A drone's rotor arm folds sideways about an upright 5 mm pin, and this part joins the arm's 30 mm outer tube to that pin. Take x outward along the arm from abreast of the pin, and y toward the pin at y = 31 mm: the fixed half offers a fork 39.4 mm high inside, a flange at x = 8, and an upright slanting face from y = 7 at x = 8 to y = −7 at x = 54; the tube begins at x = 57, and a locking collar that begins at x = 18, with a 38.3 mm bore, coned down to 36.3 mm at x = 41.7 to 43.7, must press this part onto the slanting face and slide off outward over it. Outdoors, 18,000 a year must carry 110 N of lift at x = 384 and pass a 9 mm cable sheath clear of the slanting joint.

A knuckle, half a spigot and a tube socket in one piece suit moulding in PA6-GF30, with a slide from each end.

The half spigot is 38 mm in diameter and steps to 36 mm through a cone at x = 42 to 44, where the collar pushes it home. Beyond the slanting face it becomes a full ring. At x = 57 the moment is 110 × 0.327 = 36 N m, which gives 16 MPa in the ring even without the tube's help. How the half spigot shares the load with the collar and the pin is to be tested.

The tube enters 35 mm, with 0.1 mm round it for adhesive. Two rivets at x = 78 secure it, in sinks deep enough for the collar to pass. A 21 mm eye before the tube keeps the sheath off the joint.

A web carries the knuckle while the arm is unlocked. Thrust bosses make it 39 mm high, for 0.2 mm of play at each side of the fork. The pin and rivet holes are drilled in a jig.

CAD program (FreeCAD, mm):

```python
"""Outer hinge half."""

import math
import FreeCAD as App
import Part
from FreeCAD import Vector

PIN_Y = 31
DRAFT, RIB_DRAFT = 1, 0.55  # mouldings
SEAT_PLAY = 0.2
HINGE_D = 44
FLANGE_X = 8
LUG_OUT = 25
KNUCKLE_R = 6.5
KNUCKLE_HALF = 18.5
THRUST_HALF = 19.5
PIN_D = 5
SPIGOT_R, SPIGOT_END, SCARF, CONE, NECK_R, CHANNEL_R = 19, 54, 7, (42, 44), 18, 15.5
SLEEVE_X = 18
OUTER_D = 30
OUTER_START = 57
OUTER_SOCKET_END = 92
RIVET_X = 78
RIVET_HOLE = 3.3
RIVET_SINK_D = 6.8
RIVET_SEAT = 17.45
EYE_R = 10.5
EYE_X = 55.5
SEAM = math.radians(160)  # where round faces close, clear of the rivets and the scarf


def lean(depth, angle=DRAFT):
    """How far a drafted face runs in over its depth."""
    return abs(depth) * math.tan(math.radians(angle))


def inset(corners, by):
    """An anticlockwise outline, set in all round."""
    moved = []
    for a, b, c in zip(corners[-1:] + corners[:-1], corners, corners[1:] + corners[:1]):
        u, v = (Vector(*b) - Vector(*a)).normalize(), (Vector(*c) - Vector(*b)).normalize()
        reach = by / (1 + u.dot(v))
        moved.append((b[0] - (u.y + v.y) * reach, b[1] + (u.x + v.x) * reach))
    return moved


def outline(points):
    """A closed polygon."""
    return Part.makePolygon(points + points[:1])


def drafted(corners, start, end, angle=DRAFT):
    """An outline that narrows from the XY plane both ways, to start and to end."""
    levels = [(start, lean(start, angle)), (0, 0), (end, lean(end, angle))]
    sections = [outline([Vector(x, y, height) for x, y in inset(corners, by)]) for height, by in levels]
    return Part.makeLoft(sections, True, True)


def lathed(profile, plane=App.Placement(), at=(0, 0)):
    """A profile of (radius, height), revolved about the plane's normal through a point of the plane."""
    centre = Vector(*at)
    out = Vector(math.cos(SEAM), math.sin(SEAM), 0)
    points = [plane.multVec(centre + out * r + Vector(0, 0, h)) for r, h in profile]
    normal = plane.Rotation.multVec(Vector(0, 0, 1))
    return Part.Face(outline(points)).revolve(plane.multVec(centre), normal, 360)


def peg(radius, start, end, angle=DRAFT, at=(0, 0), plane=App.Placement()):
    """A round boss or core pin that narrows from start to end; if they lie on both sides of the plane, from the plane both ways."""
    side = [(radius - lean(start, angle), start), (radius, 0)] if start * end < 0 else [(radius, start)]
    return lathed([(0, start), *side, (radius - lean(end - side[-1][1], angle), end), (0, end)], plane, at)


def hole(d, start, end, at=(0, 0), plane=App.Placement()):
    return lathed([(0, start), (d / 2, start), (d / 2, end), (0, end)], plane, at)


ALONG_X = App.Placement(Vector(0, 0, 0), App.Rotation(Vector(0, 1, 0), Vector(0, 0, 1), Vector(1, 0, 0)))  # its points are (y, z)
ALONG_Y = App.Placement(Vector(0, 0, 0), App.Rotation(Vector(0, 0, 1), Vector(1, 0, 0), Vector(0, 1, 0)))  # its points are (z, x)


def scarf_y(x):
    """Where the two halves of the spigot meet."""
    return SCARF * (1 - 2 * (x - FLANGE_X) / (SPIGOT_END - FLANGE_X))


def beside_scarf(side, start, end):
    """All that lies on one side of the scarf."""
    corners = [(start, scarf_y(start)), (end, scarf_y(end)), (end, side * 30), (start, side * 30)]
    return Part.Face(outline([Vector(x, y, -30) for x, y in corners])).extrude(Vector(0, 0, 60))


WEB_HALF, WEB_CORES = KNUCKLE_HALF - 0.3, (((12.4, 14.5), 12), ((12.4, 20.8), 0), ((11.8, 25.8), 0), ((7.2, 28.2), 0))


def hinge_outer_moulding():
    start, web = FLANGE_X + 0.2, SLEEVE_X - 1.4
    hinge = lathed([(0, start), (SPIGOT_R, start), (SPIGOT_R, CONE[0]), (NECK_R, CONE[1]), (NECK_R, OUTER_SOCKET_END - 4), (NECK_R - 1, OUTER_SOCKET_END), (0, OUTER_SOCKET_END)], ALONG_X)
    # Knuckle, on a web that bears the arm while it is unlocked
    hinge = hinge.fuse(drafted([(start, 8), (web, 8), (web, 27.5), (3.5, PIN_Y + 5), (2, PIN_Y - 5), (start, 23.5)], -WEB_HALF, WEB_HALF))
    hinge = hinge.cut([peg(1.6, way * WEB_HALF, way * floor, RIB_DRAFT, at) for at, floor in WEB_CORES for way in (1, -1)])
    hinge = hinge.fuse(peg(KNUCKLE_R, -KNUCKLE_HALF, KNUCKLE_HALF, at=(0, PIN_Y)))
    hinge = hinge.fuse([peg(KNUCKLE_R - 0.8, way * KNUCKLE_HALF, way * THRUST_HALF, 40, (0, PIN_Y)) for way in (1, -1)])  # thrust bosses, coned to lead into the fork
    hinge = hinge.cut(beside_scarf(-1, start - 1, SPIGOT_END))
    hinge = hinge.cut(peg(CHANNEL_R, start - 1, SPIGOT_END + 0.5, RIB_DRAFT, plane=ALONG_X))
    seat = (OUTER_D + SEAT_PLAY) / 2  # 0.1 of bond line
    bore = [(0, SPIGOT_END), (EYE_R + 1.5, SPIGOT_END), (EYE_R, EYE_X), (EYE_R + 0.6, OUTER_START), (seat, OUTER_START), (seat, OUTER_SOCKET_END - 1), (seat + 0.4, OUTER_SOCKET_END), (0, OUTER_SOCKET_END)]
    hinge = hinge.cut([lathed(bore, ALONG_X), *(peg(PIN_D / 2 - 0.1, way * THRUST_HALF, 0, RIB_DRAFT, (0, PIN_Y)) for way in (1, -1))])
    return hinge.removeSplitter()


hinge = hinge_outer_moulding()
hinge = hinge.cut([hole(PIN_D + 0.1, -LUG_OUT, LUG_OUT, (0, PIN_Y)), hole(RIVET_HOLE, -HINGE_D, HINGE_D, (0, RIVET_X), ALONG_Y)])
sink = [(0, RIVET_SEAT - lean(RIVET_SINK_D / 2, 31)), (RIVET_SINK_D / 2, RIVET_SEAT), (RIVET_SINK_D / 2, HINGE_D), (0, HINGE_D)]  # a drill's point
hinge = hinge.cut([lathed([(r, side * y) for r, y in sink], ALONG_Y, (0, RIVET_X)) for side in (1, -1)])

result = hinge.removeSplitter()
Part.show(result)
```
